Rear half of a 600/5 A busbar transformer's case; 50,000 a year. Sizes in mm from seam, centre line and base (z).
- Front half: 85x104 outline, R5; 1.5 tunnel wall; rim recess 1.15x1.65; four 2.9 screws enter 10 at x ±37.5, z 17 and 99.
- Window, z 54: 51x32 crossed with 41x41.
- Coil, z 54: bore 66.2, outside 80.6, 23.4 deep, then 1.4 of foam.
- Terminal nuts 7x7x3.2 at x ±16 and a hexagon nut 5.5x5 at x 0, tops at z 105; terminal legs 5x0.8, 6.5 each side of the nuts' centres; wire clamps 10.5 wide, seated at z 105.8 and lifted 3.3 to 3.5 to take 6 mm2 wire.
- Cover: 50x40 opening seated at z 104; pillar foot at z 106.5.
- Foot sockets 21x4.8 at x ±24.5, z 4.1, round a 2.4 tongue, and 10x3.5 at x ±34.5, z 10; base channel 18x7.
- 720 V: surface path from bar to coil at least 12. Screwdriver push 150 N.

The seam is the weak point for insulation, so a collar runs 12 mm past it and over the front tunnel. That overlap alone gives the surface path. The tunnel wall is 3.1 mm, so that the collar can continue its outside and still leave 0.15 mm of play inside. Its rounded corners clear the coil by 0.5 mm at the seam.

The shell is injection moulded in flame-retardant polycarbonate and drawn along the window. Walls are 2.2 mm, hollowed to 1.6 mm at the seam beside the coil, because 80.6 + 2 x 0.6 + 2 x 1.6 uses up the 85 mm.

Bosses 11 mm long with 2.45 mm pilots take the screws. A lip 1 mm thick and 1.5 mm high enters the front rim's recess.

Under the deck, troughs carry the nuts, the square ones on ledges, and take the screwdriver's push. Barriers 11 mm apart stop the clamps turning. A clamp opened for 6 mm2 wire is lifted 3.3 to 3.5 mm, which puts its lower edge at z 109.1 to 109.3. It would clear barriers that end at z 108.5 by at least 0.6 mm and could come down crosswise on top of them. So they rise to z 110, and their sides are straight up to z 109.4, where the rounding starts. The front half's designer is asked to raise the barriers there by 1.5 mm, to z 110 as well. This half of the deck is 49.5 mm wide and 19.5 mm deep, to locate the cover.

The part in build123d (millimetres):

```python
"""Rear shell."""

from math import radians, tan
from build123d import *

WIDTH, HEIGHT, DEPTH = 85, 104, 54
CORNER, EDGE = 5, 0.6
WALL = 2.2
DRAFT, INNER_DRAFT, SHUT_OFF = 1, 0.6, 3
PLAY = 0.1  # a side, round terminals and nuts in the deck; half of it a side across the width of a terminal's legs
WINDOW_Z = 54
WINDOWS = [(51, 32), (41, 41)]  # CT window, 1 over flat bars 50 x 10 and 40 x 10
GROOVE_W, GROOVE_DEEP = 12, 0.3
CHANNEL_W, CHANNEL_H = 18, 7
SLOT_X, SLOT_W, SLOT_H = 24.5, 21, 4.8
SLOT_Z, SLOT_GAP = 4.1, 1.2  # foot slot, with a 1.2 mm wall under it
NIB_L, NIB_H = 2.5, 0.2  # a tongue widens at its tip, to pinch a foot
POCKET_X, POCKET_Z, POCKET_W, POCKET_H = 34.5, 10, 10, 3.5
SLOT_DEEP, POCKET_DEEP, SOCKET_WALL = 10, 14, 1.5
LAP_H, LAP_T, LAP_PLAY, LAP_BREAK = 1.5, 1, 0.15, 18
FRONT_TUNNEL, REAR_TUNNEL = (1.5, 2.7), (3.1, 4.8)  # wall round the window, and its corners' radius inside the coil
COLLAR_L = 12  # the tunnels' overlap: 14 from bar to coil
RIB_X, RIB_T, RIB_TOP, RIB_H = 10, 1.5, 14.5, 12  # cradle under the coil
SCREW_X, SCREW_ZS = WIDTH / 2 - CORNER, (17, HEIGHT - CORNER)
WELL_D = 6.8
POST_D = 10
BOSS_L = 11
CLEAR_D, PILOT_D = 3.4, 2.45
DECK_W, DECK_D, DECK_H = 49.5, 39, 1  # raised deck that locates the cover
SEAT_W, SEAT_H = 46, 0.2  # ridge along the seam, under the terminals
NUT_BOSS_D, NUT_BOSS_H = 10, 1.5
BARRIER_GAP, BARRIER_T, BARRIER_L, BARRIER_H = 11, 3, 12, 5  # low walls on both sides of a terminal
COVER_NUT_AF, COVER_NUT_H = 5.5, 5  # hexagon spacer nut M3
NUT_AF, NUT_H = 7, 3.2  # DIN 557 square nut M4
TROUGH_T, LEDGE_DROP = 1.4, 2.8
CORE_BORE = 70
CORE_T = 3.4
WINDING_T, COIL_PLAY = 1.55, 0.6  # two layers, and room in the case for the wire's bow
CORE_WRAP_T, OUTER_WRAP_T = 0.25, 0.1  # glass cloth tape under the turns and polyester tape over them, each half lapped
PITCH = 16  # S1 and S2 lie this far from the middle, where no terminal is fitted
TERMINAL_T = 0.8
PLATE_L = 10.6
THREAD_D = 4
THREAD_CLEAR = 4.5
TERMINAL_SCREW_L = 10
STRAP_W = 5
TAIL_H = 10.5
HALF = DEPTH / 2
SLOPE = tan(radians(INNER_DRAFT))
FLARE = (HALF - WALL) * SLOPE  # what the inner draft adds at a shell's floor
SEAM, FACE, FLOOR = Plane.XZ, Plane.XZ.offset(HALF), Plane.XZ.offset(HALF - WALL)
SCREWS = [(x, z) for z in SCREW_ZS for x in (-SCREW_X, SCREW_X)]
DECK_Z = HEIGHT + DECK_H
BARRIER_X = (BARRIER_GAP + BARRIER_T) / 2
OVER_TURNS = CORE_WRAP_T + WINDING_T  # from the steel to the outside of the turns
COIL_R = CORE_BORE / 2 + CORE_T + OVER_TURNS + OUTER_WRAP_T
ON, UNDER = (Align.CENTER, Align.MIN), (Align.CENTER, Align.MAX)
UP, DOWN = (Align.CENTER, *ON), (Align.CENTER, *UNDER)


def case_outline(inset=0):
    with BuildSketch() as outline:
        with Locations((0, HEIGHT / 2)):
            RectangleRounded(WIDTH - 2 * inset, HEIGHT - 2 * inset, CORNER - inset)
        Rectangle(CHANNEL_W + 2 * inset, CHANNEL_H + inset, align=ON, mode=Mode.SUBTRACT)
    return outline.sketch


def tunnel_outline(wall, radius, grow=0):
    with BuildSketch() as outline:
        with Locations((0, WINDOW_Z)):
            for w, h in WINDOWS:
                RectangleRounded(w + 2 * (wall + grow), h + 2 * (wall + grow), radius + grow)
    return outline.sketch


def strap(play=0):
    """A terminal's section, bent down on both sides through the deck."""
    with BuildSketch() as section:
        with Locations((0, -TAIL_H)):
            for grow, mode in (TERMINAL_T + play, Mode.ADD), (-play, Mode.SUBTRACT):
                RectangleRounded(PLATE_L + 2 * (TERMINAL_T + grow), 2 * (TAIL_H + grow), TERMINAL_T + grow, mode=mode)
            Rectangle(2 * PLATE_L, 2 * TAIL_H, align=ON, mode=Mode.INTERSECT)
    return section.sketch


def shell_outside(well_floor):
    """A shell's outer form, before it is hollowed."""
    with BuildPart() as form:
        with BuildSketch(SEAM):
            add(case_outline())
        extrude(amount=HALF, taper=DRAFT)
        rim = form.faces().sort_by(Axis.Y)[0].edges()
        fillet([e for e in rim if abs(e.center().X) > CHANNEL_W or e.center().Z > WINDOW_Z], EDGE)
        # Terminal deck and the boss for the cover nut
        with BuildSketch(SEAM):
            with Locations((0, DECK_Z - SEAT_H)):
                Rectangle(DECK_W, DECK_H + WALL, align=UNDER)
        extrude(amount=DECK_D / 2, taper=DRAFT)
        with Locations((0, 0, HEIGHT)):
            Cylinder(NUT_BOSS_D / 2, DECK_H + NUT_BOSS_H, align=UP)
        split(bisect_by=SEAM)
        # The terminals' seat leans more than the deck: the mould shuts on it round the notches
        with BuildSketch(SEAM):
            with Locations((0, DECK_Z)):
                Rectangle(SEAT_W, DECK_H + WALL, align=UNDER)
        extrude(amount=BARRIER_L, taper=SHUT_OFF)
        # Barriers keep the wire under its clamp, and the clamp from turning, even open for 6 mm2 wire
        with BuildSketch(SEAM):
            with Locations((-PITCH, HEIGHT), (PITCH, HEIGHT)), Locations((-BARRIER_X, 0), (BARRIER_X, 0)):
                RectangleRounded(BARRIER_T, DECK_H + BARRIER_H, EDGE, align=ON)
        extrude(amount=BARRIER_L / 2, taper=DRAFT)
        # Stepped window, with a shallow groove along each wall
        with BuildSketch(FACE):
            with Locations((0, WINDOW_Z)):
                for w, h in WINDOWS:
                    Rectangle(w, h)
                Rectangle(WINDOWS[0][0] + 2 * GROOVE_DEEP, GROOVE_W)
                Rectangle(GROOVE_W, WINDOWS[1][1] + 2 * GROOVE_DEEP)
            offset(amount=HALF * SLOPE, kind=Kind.INTERSECTION)
        extrude(amount=-HALF, taper=INNER_DRAFT, mode=Mode.SUBTRACT)
        # Screw wells
        with BuildSketch(FACE):
            with Locations(SCREWS):
                Circle(WELL_D / 2)
        extrude(amount=well_floor - HALF, taper=DRAFT, mode=Mode.SUBTRACT)
        # Foot slots round their tongues, and the pockets above
        with BuildSketch(FACE):
            with Locations((SLOT_X, SLOT_Z)):
                Rectangle(SLOT_W, SLOT_H)
            with Locations((SLOT_X + SLOT_GAP, SLOT_Z)):
                tongue = Rectangle(SLOT_W, SLOT_H - 2 * SLOT_GAP, mode=Mode.SUBTRACT)
            with Locations(tongue.vertices().group_by(Axis.X)[0]):
                Polygon((0, NIB_H), (0, -NIB_H), (NIB_L, 0), align=None, mode=Mode.SUBTRACT)
            mirror(about=Plane.YZ)
        extrude(amount=-SLOT_DEEP, taper=INNER_DRAFT, mode=Mode.SUBTRACT)
        with BuildSketch(FACE):
            with Locations((-POCKET_X, POCKET_Z), (POCKET_X, POCKET_Z)):
                Rectangle(POCKET_W, POCKET_H)
        extrude(amount=-POCKET_DEEP, taper=INNER_DRAFT, mode=Mode.SUBTRACT)
    return form.part


def shell_room(tunnel):
    """The hollow of a shell, round its tunnel, screw posts, foot sockets, ribs and troughs."""
    with BuildPart() as room:
        with BuildSketch(SEAM):
            add(case_outline(WALL))
        extrude(amount=HALF - WALL, taper=INNER_DRAFT)
        # The side walls are hollowed to the coil
        with BuildSketch(SEAM):
            with Locations((0, WINDOW_Z)):
                Circle(COIL_R + COIL_PLAY)
        extrude(amount=HALF - WALL, taper=INNER_DRAFT)
        with BuildSketch(SEAM):
            with Locations((0, DECK_Z - WALL)):
                Rectangle(DECK_W - 2 * DECK_H, DECK_H + WALL, align=UNDER)
        extrude(amount=DECK_D / 2 - WALL, taper=DRAFT)
        with BuildSketch(FLOOR):
            add(tunnel_outline(*tunnel, FLARE))
        extrude(amount=WALL - HALF, taper=INNER_DRAFT, mode=Mode.SUBTRACT)
        fillet(room.faces().sort_by(Axis.Y)[0].edges(), EDGE)
        with BuildSketch(FLOOR):
            with Locations(SCREWS):
                Circle(POST_D / 2)
        extrude(amount=WALL - HALF, taper=DRAFT, mode=Mode.SUBTRACT)
        for x, z, w, h, deep in (SLOT_X, SLOT_Z, SLOT_W, SLOT_H, SLOT_DEEP), (POCKET_X, POCKET_Z, POCKET_W, POCKET_H, POCKET_DEEP):
            with BuildSketch(FLOOR):
                with Locations((-x, z), (x, z)):
                    Rectangle(w + 2 * SOCKET_WALL, h + 2 * SOCKET_WALL)
            extrude(amount=-deep, taper=INNER_DRAFT, mode=Mode.SUBTRACT)
        with BuildSketch(FLOOR):
            with Locations((-RIB_X, 0), (RIB_X, 0)):
                Rectangle(RIB_T, RIB_TOP, align=ON)
        extrude(amount=-RIB_H, taper=INNER_DRAFT, mode=Mode.SUBTRACT)
        # Three troughs carry the nuts and stiffen the deck against the screwdriver
        with BuildSketch(FLOOR):
            for x, deep in (-PITCH, LEDGE_DROP), (0, COVER_NUT_H), (PITCH, LEDGE_DROP):
                with Locations((x, DECK_Z - 2 * PLAY)):
                    Rectangle(NUT_AF + 4 * PLAY + 2 * TROUGH_T, COVER_NUT_H + TROUGH_T, align=UNDER)
                    Rectangle(THREAD_D, COVER_NUT_H, align=UNDER, mode=Mode.SUBTRACT)
                    Rectangle(NUT_AF + 4 * PLAY, deep, align=UNDER, mode=Mode.SUBTRACT)
            offset(amount=FLARE, kind=Kind.INTERSECTION)
        extrude(amount=WALL - HALF, taper=INNER_DRAFT, mode=Mode.SUBTRACT)
    return room.part


def shell(well_floor, screw_hole, tunnel):
    with BuildPart() as half:
        add(shell_outside(well_floor))
        add(shell_room(tunnel), mode=Mode.SUBTRACT)
        with BuildSketch(SEAM):
            with Locations(SCREWS):
                Circle(screw_hole / 2)
        extrude(amount=well_floor, taper=INNER_DRAFT, mode=Mode.SUBTRACT)
        # Notches in the deck trap the nuts and the terminals' legs
        with BuildSketch(Plane.XY.offset(DECK_Z)):
            RegularPolygon(COVER_NUT_AF / 2 + PLAY, 6, major_radius=False, rotation=30)
        extrude(amount=-COVER_NUT_H - PLAY, mode=Mode.SUBTRACT)
        with BuildSketch(SEAM.offset((STRAP_W + PLAY) / 2)):
            with Locations((-PITCH, DECK_Z), (PITCH, DECK_Z)):
                add(strap(PLAY))
        extrude(amount=-BARRIER_L, mode=Mode.SUBTRACT)
        with Locations((0, 0, DECK_Z)):
            Cylinder(CLEAR_D / 2, NUT_BOSS_H, align=UP, mode=Mode.SUBTRACT)
            with Locations((-PITCH, 0), (PITCH, 0)):
                Box(NUT_AF + 2 * PLAY, NUT_AF + 2 * PLAY, NUT_H, align=DOWN, mode=Mode.SUBTRACT)
                Cylinder(THREAD_CLEAR / 2, TERMINAL_SCREW_L, align=DOWN, mode=Mode.SUBTRACT)
    return half.part


def lap(play):
    """The inner half of the rim, broken at the posts, at the deck and beside the coil."""
    with BuildSketch() as band:
        add(case_outline(WALL - LAP_T - play))
        add(case_outline(WALL + play), mode=Mode.SUBTRACT)
        with Locations(SCREWS):
            Rectangle(POST_D - 2 * play, POST_D - 2 * play, mode=Mode.SUBTRACT)
        with Locations((0, HEIGHT)):
            Rectangle(DECK_W + WALL - 2 * play, 4 * WALL, mode=Mode.SUBTRACT)
        with Locations((0, WINDOW_Z)):
            Rectangle(WIDTH, LAP_BREAK - 2 * play, mode=Mode.SUBTRACT)
    return band.sketch


with BuildPart() as rear:
    add(shell(BOSS_L, PILOT_D, REAR_TUNNEL))
    with BuildSketch(SEAM):
        add(lap(0))
    extrude(amount=-LAP_H)
    # The collar slides over the front shell's tunnel and shields the coil from the seam
    with BuildSketch(SEAM):
        add(tunnel_outline(*REAR_TUNNEL))
    extrude(amount=-COLLAR_L, taper=INNER_DRAFT)
    with BuildSketch(SEAM.offset(-COLLAR_L)):
        add(tunnel_outline(*FRONT_TUNNEL, LAP_PLAY + COLLAR_L * SLOPE))
    extrude(amount=COLLAR_L, taper=INNER_DRAFT, mode=Mode.SUBTRACT)

result = rear.part
```
